What the operator's gloved fingertips take hold of to raise the hinged lid of a coating machine.
- It sits on the lid's front face: flat, 334 wide and 22 high. Datum: middle of that face, at the lid's underside.
- The lid has two 3.4 holes at x ±30, 15 up, through a wall of 7. Behind them is room for M3 heads and a key.
- The lid's lower edge has a finger recess 84 wide below this part. The deck lies 1 under the lid. Fingers need at least 10 of height between deck and part.
- Load: 25 N upward, at worst on the front edge.
- Solvent splashes and daily wiping; no sharp edges, no visible fasteners.
- It is the most touched piece of the machine, and should look it.
- 150 a year.

Fingertips hook under a short ledge, so a full bow handle isn't needed. A solid bar 88 long spans the finger recess, and stands 9 out from the lid. It is 6 high and centred on the holes, so its underside is 12 above the lid's lower edge: 13 of finger room over the deck.

The lid's holes let screws come from behind, which hides them. M3x12 through a wall of 7 leaves 5 in the bar. I tap 6 deep and drill to 7.5, so the front stays whole by 1.5. With 25 N at the front edge, the bar tips about its upper rear edge, 3 above the screws: 25 × 9 / 3 = 75 N, shared by two screws. That is little for M3 in 6061.

It is milled from square bar. The front corners are rounded by 4, and the upper and lower edges by 2, except where they meet the lid. Polished bare aluminium has no paint to wear off under gloves.

The model, in FreeCAD:

```python
"""Handle. The origin lies on the lid's face, midway between the screws: 15 above the brief's datum. The bar stands out towards -y."""

import math
import FreeCAD as App
import Part
from FreeCAD import Vector


def sin(degrees):
    return math.sin(math.radians(degrees))


def cos(degrees):
    return math.cos(math.radians(degrees))


def circle(diameter, count, start=0, at=(0, 0)):
    """Even places on a pitch circle."""
    return [(at[0] + diameter / 2 * cos(start + 360 * k / count), at[1] + diameter / 2 * sin(start + 360 * k / count)) for k in range(count)]


PITCH = {2.5: 0.45, 3: 0.5, 4: 0.7, 5: 0.8, 6: 1.0, 8: 1.25}
HANDLE_SIZE = (88, 9, 6)
HANDLE_R = 4
HANDLE_EDGE_R = 2
HANDLE_SCREWS = circle(60, 2)
HANDLE_THREAD = 6


def holes(points, diameter, depth):
    """Cylinders for holes from the XZ plane towards -y."""
    return [Part.makeCylinder(diameter / 2, depth, Vector(x, 0, z), Vector(0, -1, 0)) for x, z in points]


def tapped(points, size, depth):
    """Blind tapped holes, drilled three pitches deeper than the thread."""
    return holes(points, size, depth) + holes(points, round(size - PITCH[size], 2), depth + 3 * PITCH[size])


def handle_plan(z):
    length, depth, _ = HANDLE_SIZE
    x, r = length / 2, HANDLE_R
    mid = r * (1 - cos(45))  # from the sharp corner to the middle of its arc, in x and y
    a = Vector(-x, 0, z)
    b = Vector(-x, -depth + r, z)
    c = Vector(-x + r, -depth, z)
    d = Vector(x - r, -depth, z)
    e = Vector(x, -depth + r, z)
    f = Vector(x, 0, z)
    edges = [
        Part.LineSegment(a, b).toShape(),
        Part.Arc(b, Vector(-x + mid, -depth + mid, z), c).toShape(),
        Part.LineSegment(c, d).toShape(),
        Part.Arc(d, Vector(x - mid, -depth + mid, z), e).toShape(),
        Part.LineSegment(e, f).toShape(),
        Part.LineSegment(f, a).toShape(),
    ]
    return Part.Face(Part.Wire(edges))


part = handle_plan(-HANDLE_SIZE[2] / 2).extrude(Vector(0, 0, HANDLE_SIZE[2]))

# top and bottom edges, except those that meet the lid at y = 0
rim = [e for e in part.Edges if abs(e.CenterOfMass.z) > 1 and e.CenterOfMass.y < -1]
part = part.makeFillet(HANDLE_EDGE_R, rim)

part = part.cut(tapped(HANDLE_SCREWS, 3, HANDLE_THREAD))

result = part
Part.show(result)
```
